The carriage of our lifting column is a welded steel box that carries a robot arm. Its lower end is open, and there the box could lozenge when the arm swings. We need a piece across the inside that keeps it square.

Taking the ball screw's axis as datum: the back plate's face is 63 mm to one side, the front cover's inner face 47 mm to the other, and the two cheeks' inner faces are at ±82 mm. The screw is 25 mm in diameter and passes through as the carriage sinks; at the top of the stroke its free end stops 4 mm below this piece and must find its way in again. The arm's base twists the box with up to 738 N m. Quantity: 300 a year.

A flat plate that touches all four walls is the simplest thing that stops a box from lozenging. The walls give its outline, 110 x 164 mm; thickness and hole are mine.

The twist makes a shear flow of 738,000 / (2 x 20,300 mm²) = 18 N/mm round the box. In 6 mm plate that is 3 MPa, or about 4.5 where the hole narrows the section. Strength would allow thinner sheet, but 6 mm stays flat when it is welded on all four sides.

The hole is 36 mm, which leaves 5.5 mm all round the screw, so that its free end enters without touching even when the welded box is a little out of true. The plate is laser-cut from S235, welded to all four walls and coated with the carriage.

The part in build123d (millimetres):

```python
"""Carriage rib. Keeps the box square at its open end; the ball screw passes through it."""

from build123d import *

MAST_X = 45
SEAT_DEPTH = 1.5
BLOCK_H = 40
CARRIAGE_T = 15
CARRIAGE_BACK = MAST_X + 2 * SEAT_DEPTH - BLOCK_H
CARRIAGE_FRONT = CARRIAGE_BACK - CARRIAGE_T
CHEEK_Y = 82
CHEEK_T = 6
CHEEK_DEPTH = 110
RIB_HOLE = 36
SCREW_X = -70
CUT = Mode.SUBTRACT
NUT_BRACKET_BACK = CARRIAGE_FRONT - SCREW_X

with BuildPart() as rib:
    with BuildSketch():
        with Locations((NUT_BRACKET_BACK, 0)):
            Rectangle(CHEEK_DEPTH, 2 * CHEEK_Y, align=(Align.MAX, Align.CENTER))
        Circle(RIB_HOLE / 2, mode=CUT)
    extrude(amount=CHEEK_T)

result = rib.part
```
